Each of the robot's two large motor covers carries a plate with the machine's data. We need the blank; the text is marked on it later, for each machine.

It sits on the side of the cover away from the motor's plugs. That face is flat over a width of 78 mm, between rounded corners, and over a height of 160 mm. The cover is a painted aluminium casting with a 4.5 mm wall, and must stay closed against paint dust. People brush past it and wipe it with solvent, so it may not have sharp corners or rust. It bears no load. Two per robot, 600 a year.

The plate only has to be readable, flat and safe to touch. I make it 76 × 110 mm, which leaves 1 mm to the rounded corner on each side and gives the text nearly the full width of the face.

It is 1 mm sheet of 5052 aluminium, which needs no paint to resist rust and wiping. The blanks are laser-cut, so no punch tool is needed, and the corners are rounded to 4 mm. Tumbling then takes the burr off every edge.

There are no holes. The plate is glued on, so the cover's thin wall isn't pierced and no dust gets in beside a rivet.

CAD program (FreeCAD, mm):

```python
"""Rating plate."""

import FreeCAD as App
import Part
from FreeCAD import Vector

length, width, r = 76, 110, 4
thickness = 1

blank = Part.makeBox(length, width, thickness, Vector(-length / 2, -width / 2, 0))
corners = [e for e in blank.Edges if e.BoundBox.ZLength > thickness / 2]

result = blank.makeFillet(r, corners)
Part.show(result)
```
